This piece seats a drone's motor on the round boom of its arm, and lets it be set level before it is fixed. From the centre of the motor's foot, x outward, the foot is 52 mm across with four M4 on a 40 mm circle at 45°; the boom, a carbon tube 35 mm across with a 1 mm wall, passes with its axis 55.8 mm below, rises outward by 8° and ends at x = 12, and two straps, 6 mm wide with M3 screws 43 mm apart, can go anywhere on it. A bracket hangs from a face 3 mm down by M3 screws in self-clinching nuts at (24, ±17), the rotor gives 72 N upward and 2.5 N m, and piece and motor go in together through a 102 mm opening above, straps and bracket through one of 121 mm below, all in damp cooling air; 900 a year.

Seat and boom are 56 mm apart and 8° out of parallel. One milled piece of 6061 holds that angle without joints, and its profile is cut from a block lying on its side. It is anodised, since bare aluminium corrodes on damp carbon.

A 3 mm plate stands on two webs, square to the boom. Their saddles are bored in line at 35 mm, so the piece can be turned round the boom until the motor is level. They lie 32 mm apart, on either side of the rotor's axis, so thrust can't tip the plate: the outer one takes 72 × 25.6 / 32 = 58 N. The torque adds a side force of 2.5 / 0.032 = 78 N at each.

The webs are 2.5 mm thick with windows of 22 × 35 mm to save weight. They thicken to 6 mm at the feet, which gives the straps' M3 screws 7 mm of thread. The saddles stop 0.5 mm short of the boom's middle, so the slit stays open and the screws grip the tube. The width of 49 mm leaves 3 mm outside each screw's axis.

The model, in build123d:

```python
"""Motor plate. Sits on the boom by two bored saddles; it is set level, and two clamps draw it down.
The origin is 107 mm below the centre of the motor's foot, x outward and z up."""

import math
from build123d import *

ROTOR_R = 800
M4_CLEAR = 4.5
TAP_SPARE = 0.8  # of drilled hole under a blind thread
CLINCH_HOLE = {3: 4.2, 4: 5.4}
COUPLING_R = 379
COLLAR_END = 21
BOOM_D = 35
BOOM_SLOPE = 8
BOOM_CROSS = 36
BOOM_SPAN = (-45, 380)
BOOM_CLAMPS = (342, 374)
MOTOR_Z = 107
MOTOR_PLATE_END, MOTOR_PLATE_W, MOTOR_PLATE_T, AIR_HOLE_D, AIR_HOLE_X = 30, 49, 3, 14, 17.5
WEB_T, WEB_FOOT, WEB_BLEND, WEB_WINDOW, WEB_WINDOW_H, WEB_TAP = 2.5, (9, 14), 6.5, (22, 35), 33, 7
BRACKET_SCREWS = [(24, -17), (24, 17)]
MOTOR_BOLT_R = 20
CLAMP_T = 6
CLAMP_SCREWS = 43
CLAMP_GAP = 1
ARM_ROOT = COUPLING_R + COLLAR_END
MOTOR_PLATE_Z = MOTOR_Z - MOTOR_PLATE_T


def tan(degrees):
    return math.tan(math.radians(degrees))


def turned_by(degrees, x, y=0):
    """The point (x, y), turned about the origin."""
    c, s = math.cos(math.radians(degrees)), math.sin(math.radians(degrees))
    return (x * c - y * s, x * s + y * c)


def leaning(x, z, degrees):
    """A plane through (x, 0, z) that faces +x, raised by the angle; its own x runs across."""
    along, up = turned_by(degrees, 1)
    return Plane((x, 0, z), x_dir=(0, 1, 0), z_dir=(along, 0, up))


MOTOR_BOLTS = [turned_by(45 + 90 * k, MOTOR_BOLT_R) for k in range(4)]


def upright(plane):
    """The frame of a plane across an arm, with x up."""
    return Plane(plane.origin, x_dir=plane.y_dir, z_dir=plane.z_dir).location


BOOM_IN_ARM = upright(leaning(BOOM_CROSS, 0, BOOM_SLOPE))
BOOM = Pos(ARM_ROOT - ROTOR_R, 0, 0) * BOOM_IN_ARM  # from the origin below the motor's foot


def both_sides(points):
    return [*points, *[(-x, -y) for x, y in points]]


def rounded_polygon(points):
    """A face through (x, y) or (x, y, corner radius)."""
    with BuildSketch() as face:
        Polygon(*[point[:2] for point in points], align=None)
        for x, y, radius in [point for point in points if len(point) == 3]:
            fillet(face.vertices().sort_by_distance((x, y, 0))[0], radius)
    return face.sketch


def tapped_blind(piece, places, depth):
    """The piece with a blind thread M3 at each place."""
    with BuildPart() as tapped:
        add(piece)
        with Locations(*places):
            Hole(3 / 2, depth)
            Hole(2.5 / 2, depth + TAP_SPARE)
    return tapped.part


def on_boom(length, height):
    """The (x, z) of a point so far along the boom and above its axis."""
    point = BOOM * Pos(height, 0, length)
    return (point.position.X, point.position.Z)


def motor_plate_section():
    """Seen from the side: a plate on two webs that stand square to the boom, each with a foot for the clamp's screws."""
    def flank(length, side, top=MOTOR_PLATE_Z, blend=(WEB_BLEND,)):
        web, foot = length + side * WEB_T / 2, length + side * CLAMP_T / 2
        x, z = on_boom(web, 0)
        return [on_boom(foot, CLAMP_GAP / 2), on_boom(foot, WEB_FOOT[0]), (*on_boom(web, WEB_FOOT[1]), WEB_BLEND), (x - (top - z) * tan(BOOM_SLOPE), top, *blend)][::side]

    inner, outer = BOOM_CLAMPS
    return rounded_polygon([(MOTOR_PLATE_END, MOTOR_PLATE_Z), (MOTOR_PLATE_END, MOTOR_Z), *flank(inner, -1, MOTOR_Z, ()), *flank(inner, 1),
                            *flank(outer, -1), *flank(outer, 1)])


def web_window():
    """Seen along the boom, x upward."""
    with BuildSketch() as window:
        with Locations((WEB_WINDOW_H, 0)):
            RectangleRounded(*WEB_WINDOW, WEB_BLEND)
    return window.sketch


BOOM_CLAMP_HOLES = [BOOM * Location((CLAMP_GAP / 2, side * CLAMP_SCREWS / 2, length), (0, -90, 0)) for length in BOOM_CLAMPS for side in (1, -1)]
MOTOR_PLATE_HOLES = [(MOTOR_BOLTS, M4_CLEAR), (BRACKET_SCREWS, CLINCH_HOLE[3]), (both_sides([(AIR_HOLE_X, 0)]), AIR_HOLE_D)]

with BuildPart() as plate:
    with BuildSketch(Plane.XZ):
        add(motor_plate_section())
    extrude(amount=MOTOR_PLATE_W / 2, both=True)
    with BuildSketch(Plane.XY.offset(MOTOR_Z)):
        for points, d in MOTOR_PLATE_HOLES:
            with Locations(*points):
                Circle(d / 2)
    extrude(amount=-MOTOR_PLATE_T, mode=Mode.SUBTRACT)
    with BuildSketch(Plane(BOOM)):
        Circle(BOOM_D / 2)
        add(web_window())
    extrude(amount=BOOM_SPAN[1], mode=Mode.SUBTRACT)

result = tapped_blind(plate.part, BOOM_CLAMP_HOLES, WEB_TAP)
```
